- Lowers a bar of twelve needles by 40 mm from a bridge above it.
- Datum: lift screw's axis, at the underside of the carrier; x right, y back, z up.
- Guides: 8 mm shafts at x ±70, y 0, in pressed-in bushes 12 mm outside and 20 mm long. The bushes must meet the bridge, at z 21 when raised, before anything else does.
- Lift nut: 10.2 mm body, 14 long, under a flange 22 across and 5 thick, with M3 threads at x ±8. The bridge has a 22.6 mm hole above it.
- Needle bar: 232 wide, 16 high, rear face at y −58, on M4 screws at x ±110, z 8.
- Needle line: y −100.
- Lines: twelve fittings on the bar's rear face, 8 mm across and 10 long, every 18 mm from x −99 to 99, at z 6. Their tubes run back to y −30 and turn up.
- Load: 200 N upward at the needles if they jam.
- Indoors, alcohol vapour; 120 a year.

The bar lies well ahead of the guides, so the carrier is a flat U: a cross member 30 mm deep for bushes and nut, and two legs reaching forward. Between the legs the lines' fittings and tubes need the room, so the metal is left out, which also saves weight on the lift. The outermost fittings reach x ±103 and clear the legs by 1 mm, so the legs can't grow inward there.

It is milled from 16 mm plate in 6061. In a jam each leg takes 100 N at 85 mm from its root. A 12 x 16 mm section gives 8,500 / 512 = 17 N/mm². Inner corners have a 10 mm radius.

At 16 mm thick, the carrier leaves 5 mm under the raised bridge for the nut's flange, and the bushes stand up by the same 5 mm as stops. Both bush seats are reamed in the plate, so that the shafts run parallel. The M4 threads enter the legs' ends, 11.5 mm deep.

The model, in CadQuery:

```python
"""Needle carrier."""

import cadquery as cq

LEAD_IN = 0.5
TRAY_W = 232
OVERHANG = 100
LIFT_ROD_X = 70
LIFT_ROD_D = 8
CARRIER_T = 16
BAR_Y = 22
BAR_D = 20
THREAD = {2.5: (0.45, 2.9, 2, 4.5), 3: (0.5, 3.4, 2.5, 5.5), 4: (0.7, 4.5, 3, 7), 5: (0.8, 5.5, 4, 8.5), 6: (1, 6.6, 5, 10), 8: (1.25, 9, 6, 13)}


def pair(x, middle=0):
    return middle - x, middle + x


NUT_SCREW_X = pair(8)
BAR_SCREWS = [(x, CARRIER_T / 2) for x in pair(TRAY_W / 2 - 6)]


def tapped(body, m, plane, points, depth):
    """Blind threads, drilled three pitches deeper."""
    pitch = THREAD[m][0]
    drill = round(m - pitch + 0.001, 2 if m < 3 else 1)
    body = body.copyWorkplane(plane).pushPoints(points).hole(m, depth)
    return body.copyWorkplane(plane).pushPoints(points).hole(drill, depth + 3 * pitch)


half, front = TRAY_W / 2, BAR_Y + BAR_D - OVERHANG

carrier = (
    cq.Workplane("XY")
    .moveTo(-half, front)
    .lineTo(12 - half, front)
    .lineTo(12 - half, -15 - 10)
    .tangentArcPoint((10, 10))
    .lineTo(half - 12 - 10, -15)
    .tangentArcPoint((10, -10))
    .lineTo(half - 12, front)
    .lineTo(half, front)
    .lineTo(half, 15 - 8)
    .tangentArcPoint((-8, 8))
    .lineTo(8 - half, 15)
    .tangentArcPoint((-8, -8))
    .close()
    .extrude(CARRIER_T)
)

top = cq.Workplane("XY", origin=(0, 0, CARRIER_T))
seat_d = LIFT_ROD_D + 4
carrier = (
    carrier.copyWorkplane(top)
    .pushPoints([(x, 0) for x in pair(LIFT_ROD_X)])
    .cskHole(seat_d, seat_d + 2 * LEAD_IN, 90)
)
carrier = carrier.copyWorkplane(top).pushPoints([(0, 0)]).hole(10.4)
carrier = carrier.copyWorkplane(top).pushPoints([(x, 0) for x in NUT_SCREW_X]).hole(THREAD[3][1])
carrier = tapped(carrier, 4, cq.Workplane("XZ", origin=(0, front, 0)), BAR_SCREWS, 11.5)

result = carrier
```
